In a three-phase vacuum breaker, one shaft closes all three poles. On each pole a crank turns the shaft's swing into a push on two links. We need 6,000 cranks a year.

- Shaft: 25 mm across, swings 38°. An 8 x 40 mm spring pin crosses it at the crank's mid-width, at right angles to the crank's arm.
- Link pin: 10 mm, parallel to the shaft and 28 mm from its axis; it turns in the crank.
- The two links run on either side of the crank, 26.4 mm apart.
- Load: 1.6 kN along a line 17.4 mm from the shaft's axis when the contacts touch, 2.0 kN at 9.2 mm when closed.
- All three poles must close together.
- Room: a 12 mm stud stands below the shaft. Its top is 35 mm under the axis when open, 46 mm when closed.
- 10,000 operations in dry air, -25 °C and up, without service.

The crank takes 1.6 kN x 17.4 mm = 28 N m as the contacts touch, again and again and with a blow. It is a C45 drop forging: at 6,000 a year the dies pay, and little metal is left to cut.

- **Outline.** A hub 40 mm across and an eye 22 mm across at the faces, joined by tangents. Both sides have 5° of draft from the middle plane, so the forging leaves its dies.
- **Width 26 mm.** The faces are machined and leave 0.2 mm to each link. The long bore loads the link pin with only 2,000/(10 x 26) = 8 MPa.
- **Bores.** The 25 and 10 mm bores are reamed in one set-up, so that they are parallel and the links do not bind.
- **Cross hole.** It is drilled in a jig at right angles to the arm, which sets all three cranks to the same angle. The pin takes 28 N m/25 mm = 1.1 kN on each side of the shaft.

Zinc plating keeps off rust.

The part in OpenSCAD (millimetres):

```openscad
// Pole crank.

$fn = 96;

SHAFT_D = 25;
SHAFT_PIN_D = 8;
CRANK_R = 28;
CRANK_W = 26;
PIN_D = 10;
CRANK_HUB = 40;
CRANK_EYE = 22;
FORGING_DRAFT = 5;

// Drafted to both sides of its middle plane.
module eye(diameter, width) {
    grow = width / 2 * tan(FORGING_DRAFT);
    for (side = [0, 1])
        mirror([0, 0, side])
            cylinder(h = width / 2, r1 = diameter / 2 + grow, r2 = diameter / 2);
}

// Two eyes and the tangents between them.
module crank_forging(width) {
    hull() {
        eye(CRANK_HUB, width);
        translate([CRANK_R, 0, 0]) eye(CRANK_EYE, width);
    }
}

difference() {
    crank_forging(CRANK_W);
    cylinder(h = 2 * CRANK_W, d = SHAFT_D, center = true);
    translate([CRANK_R, 0, 0])
        cylinder(h = 2 * CRANK_W, d = PIN_D, center = true);
    rotate([90, 0, 0])
        cylinder(h = 2 * SHAFT_D, d = SHAFT_PIN_D, center = true);
}
```
